This pin joins a wooden handle to the crank arm of a desk automaton, and the handle must spin freely on it while the user cranks at up to two turns a second. Taking the arm's outer face as datum, the arm is 10 mm thick with a 6 mm hole right through and has the frame's wall 4 mm behind it; the handle is 23 mm long with a 4.4 mm bore, must not rub on the arm, needs 0.5 mm of end float and has to come off for repair. A user may push sideways with 30 N at the middle of the handle, and 1,500 pins a year are needed.

Brass C360 turns and taps cleanly, and wood runs well on it. The 4 mm journal leaves 0.4 mm in the handle's bore. At 30 N, 12 mm from the shoulder, it bends at 30 x 12 / 6.28 = 57 MPa, low for drawn brass.

The journal is 23.5 mm long, so its length sets the end float without any adjustment. Behind it a 5.9 mm seat is glued through the arm and stands 0.5 mm proud, which keeps the handle off the arm. An 8 mm flange, 1 mm thick, bears on the arm's back, so a pull on the handle does not rest on the glue alone. It leaves 3 mm to the wall.

The free end is tapped M2.5, 5 mm deep in a 6.5 mm hole, for a short screw and washer that hold the handle on. Everything is turned about one axis on the lathe.

CAD program (FreeCAD, mm):

```python
"""Handle pin."""

from math import radians, tan

import FreeCAD as App
import Part
from FreeCAD import Vector

GLUE = 0.1  # play of a glued peg
FLOAT = 0.3  # the chamfers on the pin's two ends are half of this
END_SCREW = (2.5, 4, 4.7, 1.4)
END_PITCH, END_THREAD, END_HOLE = 0.45, 5, 6.5  # tapped two diameters deep
CRANK_T = 10
HANDLE_L = 23
HANDLE_FLOAT = 0.5
PIN_D, PIN_SEAT, PIN_FLANGE, PIN_FLANGE_T, PIN_PROUD = 4, 6, 8, 1, 0.5  # the handle's pin goes through the crank from behind

DOWN = Vector(0, 0, -1)


def drill(part, z, diameter, depth):
    """A blind hole with the drill's point, down into the part from height z."""
    point = diameter / 2 / tan(radians(59))
    shank = Part.makeCylinder(diameter / 2, depth, Vector(0, 0, z), DOWN)
    tip = Part.makeCone(diameter / 2, 0, point, Vector(0, 0, z - depth), DOWN)
    return part.cut(shank.fuse(tip))


def handle_pin_blank():
    """The shoulder is at z = 0, the journal up."""
    seat_l = PIN_PROUD + CRANK_T
    journal = Part.makeCylinder(PIN_D / 2, HANDLE_L + HANDLE_FLOAT)
    seat = Part.makeCylinder((PIN_SEAT - GLUE) / 2, seat_l, Vector(0, 0, 0), DOWN)
    flange = Part.makeCylinder(PIN_FLANGE / 2, PIN_FLANGE_T, Vector(0, 0, -seat_l), DOWN)
    pin = journal.fuse(seat).fuse(flange)

    faces = sorted(pin.Faces, key=lambda face: face.CenterOfMass.z)
    return pin.makeChamfer(FLOAT / 2, faces[0].Edges + faces[-1].Edges)


blank = handle_pin_blank()

end = HANDLE_L + HANDLE_FLOAT
part = drill(blank, end, END_SCREW[0] - END_PITCH, END_HOLE)
result = part.cut(Part.makeCylinder(END_SCREW[0] / 2, END_THREAD, Vector(0, 0, end), DOWN))
Part.show(result)
```
